Stepper motors set the two variable capacitors of an RF matching network through Oldham couplings. This part is the half that sits on the capacitor's shaft and is turned by the coupling's sliding disc.

Measure from the tip of the capacitor's shaft.

- Shaft: 6.35 mm across, with a flat 0.5 mm deep over the last 13 mm. The capacitor's 20 mm neck begins 16 mm back from the tip.
- Disc: insulating, 21 mm across, its face 3.75 mm beyond the tip. A tenon 5.92 mm wide and 3 mm high runs right across that face, square to the shaft's flat.
- Motor shaft: earthed, its tip 12 mm beyond the datum. One capacitor's shaft is live, at 1.1 kV peak and 13.56 MHz.
- Torque: 0.33 N·m at most, in both directions, over ten slow turns.
- It must not slip on the shaft.
- Two go into each network, so 400 are made a year.

PEEK is chosen because one shaft is live. A metal hub would bring that voltage 3.5 mm past the shaft's tip and cut the 12 mm to the motor shaft to 8.5 mm.

The hub is 21 mm across, like the disc, and 17.5 mm long. Outside and 6.35 mm bore are turned in one chucking, so they run true to each other; slot and thread follow. It holds 14 mm of the shaft and stops 2 mm short of the capacitor's neck.

The slot is 6 mm wide and 3 mm deep. It gives the tenon 0.08 mm of play to slide, and 0.25 mm of end play remains between the faces. At 0.33 N·m each loaded flank takes 330/11.1 = 30 N on 9 x 2.75 = 25 mm², about 1.2 MPa on average, which is light for PEEK.

An M3 set screw, 6 mm from the capacitor end, presses on the shaft's flat. The thick wall gives it 7.3 mm of thread, which plastic needs. Slot and screw lie in the same direction, so the slot meets the tenon when the screw faces the flat.

The part in CadQuery (millimetres):

```python
"""Coupling hub. z = 0 is its capacitor end and z rises toward the disc; the tip of the capacitor's shaft is at z = 14."""

import cadquery as cq

CAP_SHAFT = 6.35
HUB = 21
HUB_LONG = 17.5
TENON = 6
TENON_HIGH = 3
SET = 3
CAP_SET = 6
long = HUB_LONG
bore = CAP_SHAFT
screw_at = CAP_SET
slot = (2 * HUB, TENON)

hub = cq.Workplane("XY").circle(HUB / 2).circle(bore / 2).extrude(long)
hub = hub.cut(cq.Workplane("XY", origin=(0, 0, long)).rect(*slot).extrude(-TENON_HIGH))
hub = hub.cut(cq.Workplane("YZ", origin=(0, 0, screw_at)).circle(SET / 2).extrude(HUB))  # tapped

result = hub
```
